- It joins an upright pipe to the lid of a canister. The pipe is also the canister's handle.
- Datum: the pipe's axis, at the lid's upper face.
- Pipe: 42.4 mm outside diameter, glued and secured by two 4.8 mm blind rivets.
- The lid is 8 mm aluminium. Four M4 screws come up through it from inside, at a radius of 30 mm and at 45° to the handle's direction. They reach 9 mm above it.
- A cable gland stands on the lid at the datum, 21 mm wide over its body and 24 mm high. It must be covered, and its leads run up the pipe.
- Water that gets in must drain.
- Load: 630 N upward, 69 mm to one side of the axis.
- Outdoors, in spray; 30 a year.

The offset lift tries to tip the foot over its far edge. With a 69 mm flange, the two screws nearest the pull take about 550 N each, which M4 threads engaged over 9 mm of 6061-T6 hold easily. The threads are in the foot, so no screw head shows outside.

The part is round, so it is turned from bar, drilled in a jig, slotted across its underside with a 3 mm cutter and powder coated.

Inside there are two steps. The lower chamber is 39 mm wide and 26 mm high and clears the gland by 2 mm in height. Its upper edge is the shoulder on which the pipe stands. Above it, a 43 mm socket takes the pipe 28 mm deep, with 0.3 mm all round for adhesive. Two 5 mm holes, 40 mm above the lid, take the rivets as a second hold if the adhesive fails.

A slot 3 mm wide and 4.5 mm high drains the chamber. It is open down to the lid, because a 3 mm hole with its centre 3 mm up would drain only down to its lower edge and leave 1.5 mm of water round the gland.

The part in FreeCAD (millimetres):

```python
"""Gooseneck foot."""

import math

import FreeCAD as App
import Part
from FreeCAD import Vector

FOOT_D, FOOT_H, FOOT_FLANGE_D, FOOT_FLANGE_T = 50, 54, 69, 10
FOOT_CHAMBER, FOOT_SOCKET, FOOT_SHOULDER, FOOT_SCREW_R, FOOT_PIN_Z, FOOT_WEEP = 39, 43, 26, 30, 40, (3, 4.5)  # the weep's width and height
RIVET_D = 5

points = [(FOOT_CHAMBER / 2, 0), (FOOT_FLANGE_D / 2, 0), (FOOT_FLANGE_D / 2, FOOT_FLANGE_T - 1), (FOOT_FLANGE_D / 2 - 1, FOOT_FLANGE_T), (FOOT_D / 2, FOOT_FLANGE_T), (FOOT_D / 2, FOOT_H - 1), (FOOT_D / 2 - 1, FOOT_H),
          (FOOT_SOCKET / 2 + 0.8, FOOT_H), (FOOT_SOCKET / 2, FOOT_H - 0.8), (FOOT_SOCKET / 2, FOOT_SHOULDER), (FOOT_CHAMBER / 2, FOOT_SHOULDER)]
profile = Part.Face(Part.makePolygon([Vector(x, 0, z) for x, z in points + points[:1]]))
part = profile.revolve(Vector(0, 0, 0), Vector(0, 0, 1), 360)

cutters = []
for angle in (45, 135, 225, 315):
    a = math.radians(angle)
    cutters.append(Part.makeCylinder(4 / 2, FOOT_FLANGE_T + 2, Vector(FOOT_SCREW_R * math.cos(a), FOOT_SCREW_R * math.sin(a), -1)))
cutters.append(Part.makeCylinder(RIVET_D / 2, FOOT_FLANGE_D, Vector(-FOOT_FLANGE_D / 2, 0, FOOT_PIN_Z), Vector(1, 0, 0)))
# The weep is open down to the lid, so that no water stays round the gland
cutters.append(Part.makeBox(FOOT_WEEP[0], FOOT_FLANGE_D, FOOT_WEEP[1], Vector(-FOOT_WEEP[0] / 2, 0, 0)))

for cutter in cutters:
    part = part.cut(cutter)

result = part.removeSplitter()
Part.show(result)
```
